This block takes air from two feeder bags and a reservoir bag and passes 9 cm³/s at 500 Pa to a whistle; 12 a year. Its datum lies on the lower plate, below the whistle's axis, in the plane of the fixed bellows boards' rear edges: the pleated bags open there 3.7 to 7.7, 8.4 to 12.4 and 13.2 to 21.2 mm to the left, 0.4 to 20.7 mm up; the 4.3 mm whistle enters 3.3 mm up and a valve on a 0.8 mm rod 8.7 mm up, its 2.8 mm disc closing from behind. Two 2 mm dowels stand 1.8 mm proud, 8.9 and 17.9 mm left and 2.6 mm back; an upper plate 11.5 mm up, which ends 2 mm left of the axis, is screwed down (M1.6) 1.9 mm behind it; walls stand 7.6 mm behind and 23 mm to the left.

Every joint here can leak, so I mill the chest from one piece of C360 brass. In front, each bag gets a pad 1.5 mm high with the bag's own pleated section, so its mouth can be glued all round. Behind, a channel 2.1 mm deep collects air from three 1.8 mm ports. It is open for milling and for fitting the valves, and a cover with three M1.6 screws closes it.

The feeders' two intakes lie higher, where the block thins to a 1.5 mm web and fresh air can reach them. To the right the block stops at 11.5 mm, under the upper plate.

From the valve's 1.8 mm throat, a 1.25 mm hole drilled from above leads down to the whistle. At 9 cm³/s the air runs at 7 m/s there and loses little of its 500 Pa. The top of that hole is tapped M1.6, so the plate's screw also plugs it. Ports come from the front; windpipe and dowel holes are drilled in a jig.

The part in CadQuery (millimetres):

```python
"""Wind chest. Built at its place in the box: a pad for each chamber in front, the wind channel behind.
X runs to the right, Y to the back, Z up; the brief's datum lies at (-15.1, 17.5, 2.3)."""

import math

import cadquery as cq

SEAM = 0.05
THREAD = 1.6
THREAD_PITCH = 0.35
BASE_H = 1.1
PLATE_T = 1.2
PILLAR_H = 11.5
Z0 = BASE_H + PLATE_T
Z1 = Z0 + PILLAR_H
BOARD_T = 0.76
FEEDER = 4
RESERVOIR = 8
BOARD_Z = (2.6, 23.1)
PLEAT = 2.6
SKIN_T = 0.05
RIDGE_R = 0.15
VALLEY_R = 0.5
BOARD_X = [-18.76 - k * (BOARD_T + FEEDER) for k in range(3)] + [-18.76 - 3 * BOARD_T - 2 * FEEDER - RESERVOIR]  # left faces: outer, pump, middle, reservoir
CHEST_X = (-37.3, -12.6)
CHEST_Y = (17.5, 22.7)
PAD_Y = 16
CHANNEL_FLOOR, CHEST_STEP, OUTLET_Z, INLET_Z, PORT_D = 20.6, 16.8, 10.8, 18.4, 1.8
CHEST_WEB, VALVE_THROAT, WINDPIPE_END, COVER_TAP, DOWEL_DEEP = 1.5, 18.5, 20, 3, 2.8
CHEST_DOWELS = [(-33, 20.1), (-24, 20.1)]
COVER_SCREWS = [(-34.1, 10), (-19.6, 4.4), (-19.8, 14.8)]
WHISTLE_X = -15.1
WHISTLE_Z = 5.6
WHISTLE_Y = (18.7, -6.5)
WHISTLE_BORE = 3.5
WHISTLE_SEAT = 4.4
VALVE_Z = 11
VALVE_ROD = 0.8
WINDPIPE_Y = 19.4
PORTS_X = [x - FEEDER / 2 for x in BOARD_X[:2]]
SKIN_Z = (BOARD_Z[0] + 0.1, BOARD_Z[1] - 0.1)


def block(x0, x1, y0, y1, z0, z1):
    return cq.Workplane("XY", origin=(x0, y0, z0)).box(x1 - x0, y1 - y0, z1 - z0, centered=False)


CHEST_SCREW = (WHISTLE_X, WINDPIPE_Y)
CHEST_PORTS, INTAKES = [(x, OUTLET_Z) for x in PORTS_X] + [(-31.5, 9.8)], [(x, INLET_Z) for x in PORTS_X]
CHAMBERS = [(x + BOARD_T, width) for x, width in zip(BOARD_X[1:], (FEEDER, FEEDER, RESERVOIR))]
CHEST_SHOULDER = BOARD_X[0] + BOARD_T


def channel(x0, x1, z0, z1):
    return block(x0, x1, CHANNEL_FLOOR, CHEST_Y[1], z0, z1).edges("|Y").fillet(1)


def pleated(x, width, inset):
    """The pad of a chamber, with a pleat above and below."""
    slope = PLEAT / (width / 2)
    rise = inset * math.hypot(1, slope)  # the inset of a sloping side, measured upright
    low, high = SKIN_Z[0] + rise, SKIN_Z[1] - rise
    corner = inset * slope
    return (
        cq.Workplane("XZ", origin=(x, CHEST_Y[0], 0))
        .polyline([
            (inset, low + corner),
            (width / 2, low + PLEAT),
            (width - inset, low + corner),
            (width - inset, high - corner),
            (width / 2, high - PLEAT),
            (inset, high - corner),
        ])
        .close()
        .extrude(CHEST_Y[0] - PAD_Y)
        .edges("|Y and (not (<X or >X))")
        .fillet(VALLEY_R + inset)
        .edges("|Y and (<X or >X)")
        .fillet(RIDGE_R - inset)
    )


chest = (
    block(CHEST_X[0], CHEST_SHOULDER, *CHEST_Y, Z0, CHEST_STEP)
    .union(block(CHEST_X[0], CHEST_SHOULDER, CHEST_Y[0], CHEST_Y[0] + CHEST_WEB, Z0, BOARD_Z[1]))
    .union(block(CHEST_SHOULDER, CHEST_X[1], *CHEST_Y, Z0, Z1))
)
for x, width in CHAMBERS:
    chest = chest.union(pleated(x, width, SKIN_T))

chest = chest.cut(
    channel(-32.6, -18, 7.2, 12.4).union(channel(-20, WHISTLE_X + 1.8, VALVE_Z - 1.8, VALVE_Z + 1.8))
)

chest = (
    chest.copyWorkplane(cq.Workplane("XZ", origin=(0, PAD_Y, 0)))
    .pushPoints(CHEST_PORTS + INTAKES)
    .circle(PORT_D / 2)
    .cutBlind(-6)
)
for d, y0, y1, z in (
    (WHISTLE_SEAT, PAD_Y, WHISTLE_Y[0], WHISTLE_Z),
    (WHISTLE_BORE, PAD_Y, WINDPIPE_END, WHISTLE_Z),
    (VALVE_ROD + 0.1, PAD_Y, 21, VALVE_Z),
    (PORT_D, VALVE_THROAT, 21, VALVE_Z),
):
    chest = chest.cut(cq.Workplane("XZ", origin=(WHISTLE_X, y0, z)).circle(d / 2).extrude(y0 - y1))

screw = cq.Workplane("XY", origin=(*CHEST_SCREW, Z1))
chest = (
    chest
    .cut(screw.circle((THREAD - THREAD_PITCH) / 2).extrude(WHISTLE_Z - Z1))  # windpipe from the valve down to the whistle
    .cut(cq.Workplane("XY", origin=(*CHEST_SCREW, Z1)).circle(THREAD / 2).extrude(VALVE_Z - Z1))
)

chest = (
    chest.copyWorkplane(cq.Workplane("XY", origin=(0, 0, Z0)))
    .pushPoints(CHEST_DOWELS)
    .circle((2 + SEAM) / 2)
    .cutBlind(DOWEL_DEEP)
    .copyWorkplane(cq.Workplane("XZ", origin=(0, CHEST_Y[1], 0)))
    .pushPoints(COVER_SCREWS)
    .circle(THREAD / 2)
    .cutBlind(COVER_TAP)
)

result = chest
```
